At the end of its travel, the base axis of a robot arm pushes an open steel ring round a well until the ring's end meets a fixed block. Design the cushion that sits between them, one on each side of the block.

From the axis, ring and block span radii 69 to 79.6 mm and are 12 mm high. The well's wall is at 80 mm, and other parts begin inside 67.7 mm. A cover plate lies 12.8 mm above the floor. Each gap is 26° long at rest.

The drive can push with 204 N m. A run-in at reduced speed brings an estimated 17 J. The cushion must stay in place for years without attention, in a closed, greasy space. Quantity: 2,000 a year.

At the mean radius of 74 mm the drive pushes with 204/0.074 = 2.75 kN. Absorbing 17 J at a force that rises to that level takes 2 × 17/2,750 = 12 mm of give. The gap is only 33.6 mm long, so the cushion fills all 26° of it and is made of hard cast polyurethane, 95 Shore A, which also bears grease.

Rubber keeps its volume, so it needs space to swell. The section is 10.2 mm wide and 10 mm high, 102 mm², in a room of 12.3 × 12.8 = 157 mm². That room is full after about 35% of compression, or 12 mm. Beyond that the cushion turns stiff, so the last part of the blow has to be tested.

The 17 J are those of the moving arm alone. A drive that keeps pushing at 2.75 kN adds up to 2,750 × 0.012 = 33 J on the way, and the cushion can't take both before it turns stiff. The controller must therefore cut the drive's torque as soon as the axis meets the ring's resistance.

The shape is a plain ring sector, cut from 10 mm sheet by water jet. A steel-rule die would leave the ends hollow in so hard and thick a sheet. It needs no mould and no holes. Each cushion is bonded to the block by one flat end, and its other end just touches the ring. Bonds at both ends wouldn't last: when the ring squeezes one cushion by 12 mm, it would stretch the other by as much, 36% of its length, and pull at its bonds with roughly 10 MPa. With that end free, the ring just parts from the other cushion.

CAD program (OpenSCAD, mm):

```openscad
// J1 buffer.

$fn = 360;

LEAD = 0.4;  // lead-in chamfers and broken edges
BUFFER_T = 10;
J1_RING_R = [69, 79.6];
BUFFER_SPAN = 26;

module ring_sector(radii, span, t) {
    rotate([0, 0, -span / 2])
        rotate_extrude(angle = span)
            translate([radii[0], 0])
                square([radii[1] - radii[0], t]);
}

ring_sector([J1_RING_R[0], J1_RING_R[1] - LEAD], BUFFER_SPAN, BUFFER_T);  // one end is bonded to the block, the other only touches the ring
```
